- Closes the front and top of a vertical slide that carries a motor, belt and circuit board. Two flat side walls meet its edges.
- Datum: x = 0 at the front face of the slide's plate, z = 0 at the underside of its shelf, y = 0 in the middle.
- Slide plate: 15 mm thick behind the datum, 196 mm wide, top at z = 355 mm. The shelf reaches x = 265 mm.
- A sealant pipe, 16.7 mm thick, rises at x = 167, y = 0. A wider union sits on it from z = 376 mm.
- A cable chain rises against the plate, from y = 47 to 93 mm and out to x = 26 mm.
- For service the cover must come off forwards without opening the pipe or the chain.
- It rides up and down at 150 mm/s in wood dust.
- 60 a year.

Front and top are one sheet of 1.5 mm DC01 with a single bend, so there is no seam along the upper front edge where dust would settle through. It is laser-cut and folded, 196 mm wide like the slide plate.

The front stands at x = 268 mm, which leaves 1.5 mm to the shelf, and starts 5 mm below the shelf's underside. The top is at z = 365 mm: above the slide plate, and 11 mm below the pipe's union. It runs back to the rear face of the plate.

A closed hole for the pipe would mean draining and parting it at each service. The top therefore has a slot, 24 mm wide, open at the rear edge. The cover slides off forwards past the pipe, with 3.7 mm on each side.

The chain gets a notch in the rear corner, also open to the back. It leaves 3 mm beside the chain and 6 mm in front of it.

Left bare, the slot would let dust fall through 24 x 194 mm onto the motor and the circuit board. Two strip brushes are therefore taped under its long edges, 200 mm long from the rear edge forwards. With their tape they are 6 mm high, which leaves 2.5 mm over the slide plate. Bristles 15 mm long from each side cross by 6 mm in the middle, and give way to the pipe when the cover comes off.

The notch would let dust in round the chain, and brushes under its two edges would miss the 5 mm between the chain and the side wall. It gets a collar of self-adhesive EPDM foam instead, 8 mm thick, cut to touch the chain's front and both sides and open to the back like the notch. Its arm between the chain and the side wall has no sheet above it, so it is glued to the wall. The foam also gives way to a 3 mm earth wire that comes down in front of the chain. A strip of the same foam runs along the rest of the rear edge, up to the brushes, and closes the 8.5 mm over the slide plate to 0.5 mm.

Brushes and foam go on after the side walls are welded on and the cover is painted. The chain is open inside, so a little dust can still come down among its cables.

The part in CadQuery (millimetres):

```python
"""Slide cover front."""

import cadquery as cq

SHEET = 1.5  # covers and panels; bent at an inner radius of one thickness
Z_CHAIN_W = 46
Z_CHAIN_H = 26
HALF = 98
Z_CHAIN_Y = 70
C_X = 167
FRONT_COVER_X, FRONT_COVER_Z = (-15, 268), (-5, 365)

(x0, x1), (z0, z1) = FRONT_COVER_X, FRONT_COVER_Z
front = (
    cq.Workplane("XZ")
    .polyline([
        (x1, z0),
        (x1, z1),
        (x0, z1),
        (x0, z1 - SHEET),
        (x1 - SHEET, z1 - SHEET),
        (x1 - SHEET, z0),
    ])
    .close()
    .extrude(HALF, both=True)
    .edges(cq.selectors.NearestToPointSelector((x1 - SHEET, 0, z1 - SHEET)))
    .fillet(SHEET)
    .faces(">X")
    .edges(">Z")
    .fillet(2 * SHEET)
)

# open, so that the cover comes off past the standpipe; strip brushes under its edges close it
standpipe_slot = (
    cq.Workplane("XY", origin=((C_X + x0) / 2, 0, z1 - SHEET))
    .slot2D(C_X - x0 + 24, 24)
    .extrude(SHEET)
)

# for the chain; a foam collar under it closes the rest
chain_y = Z_CHAIN_Y - Z_CHAIN_W / 2 - 3
chain_notch = (
    cq.Workplane("XY", origin=(x0, chain_y, z1 - SHEET))
    .box(Z_CHAIN_H + 6 - x0, HALF - chain_y, SHEET, centered=False)
)

result = front.cut(standpipe_slot).cut(chain_notch)
```
